The same pressure means different weather at different heights, so a barometer's weather marks must shift to suit the house. This plate carries them. It is set once, by hand, then clamped. 300 a year, indoors.

Datum: the clamp screw's axis, on the scale sheet's face; x right, y up.

- Clamp screw: 3 mm shank, 10 long below a 7 mm collar. Its threaded insert starts 1 mm behind the sheet's face.
- Two 3 mm pins stand 1.5 proud of the sheet at x -12.5, y -8 and 25.
- An altitude scale lies on the sheet from x 5.5 to 10.5: sea level at y 50, 900 m at y -26. The plate's middle must reach both.
- A marker slides on the barometer tube. Its body reaches to x -25.4; its pointer, 11.5 mm in front of the sheet, reaches to x -7.6.
- Marks: every 5 mmHg, 60 either way of the middle, at 0.979 mm to the mmHg, with dividing lines at 0, ±20 and ±40.

The plate must slide straight, stop at both ends and hold still under one screw. I make it of maple, pale enough for engraved marks to show, 30 × 140 × 4 mm. The laser cuts and engraves it, the router cuts the groove behind, and it is varnished. At 4 mm, the clamp screw still has 5 mm of thread in its insert.

The slot is 3.6 mm wide for the 3 mm shank, with its end centres 53 below and 36 above the plate's middle. That lets the middle travel from y -36 to 53, past both ends asked for.

The guide groove is hidden behind: 3.5 wide, 2 deep and 130 long. The pins, 33 mm apart, keep the plate upright. They stay about 2 mm short of the groove's ends, so the slot does the stopping.

Marks run along the left edge, beside the tube. The dividing lines are 19 mm long and end before the slot. One short mark on the right edge points to the altitude scale.

CAD program (CadQuery, mm):

```python
"""Weather plate. The origin is the middle of its back, 8.5 mm left of the clamp screw's axis; x right, y up, z out from the sheet."""

import cadquery as cq

BORE, CISTERN_BORE = 2.7, 18.4
TICK_W, TICK_DEPTH = 0.5, 0.3
PER_MMHG = CISTERN_BORE ** 2 / (CISTERN_BORE ** 2 + BORE ** 2)  # the reservoir falls as the column rises
PLATE_W = 30
PLATE_H = 140
PLATE_T = 4
PLATE_MARKS, PLATE_TICK, PLATE_LINE = range(-60, 61, 5), 3, 19  # mmHg about the middle line
SLOT_X, SLOT_W, SLOT_LOW, SLOT_HIGH = 8.5, 3.6, -53, 36  # the plate serves to 1,000 m; higher up the index is read by the sheet's scales
GROOVE_X, GROOVE_W, GROOVE_LENGTH, GROOVE_DEPTH = -4, 3.5, 130, 2


def plate_ticks():
    """A tick every 5 mmHg, a line between the kinds of weather every 20, and a mark toward the altitude scale."""
    left = -PLATE_W / 2 + 0.5
    ticks = [(left, p * PER_MMHG, left + (PLATE_LINE if p in range(-40, 41, 20) else PLATE_TICK), p * PER_MMHG) for p in PLATE_MARKS]
    return ticks + [(-left - PLATE_TICK, 0, -left, 0)]


def engraving(lines, top):
    grooves = cq.Workplane("XY").workplane(offset=top)
    for x0, y0, x1, y1 in lines:
        grooves = grooves.moveTo((x0 + x1) / 2, (y0 + y1) / 2).rect(x1 - x0 + TICK_W, y1 - y0 + TICK_W)
    return grooves.extrude(-TICK_DEPTH)


plate = (
    cq.Workplane("XY")
    .rect(PLATE_W, PLATE_H)
    .moveTo(SLOT_X, (SLOT_LOW + SLOT_HIGH) / 2)
    .slot2D(SLOT_HIGH - SLOT_LOW + SLOT_W, SLOT_W, 90)
    .extrude(PLATE_T)
)
groove = cq.Workplane("XY").moveTo(GROOVE_X, 0).slot2D(GROOVE_LENGTH, GROOVE_W, 90).extrude(GROOVE_DEPTH)

result = plate.cut(groove).cut(engraving(plate_ticks(), PLATE_T))
```
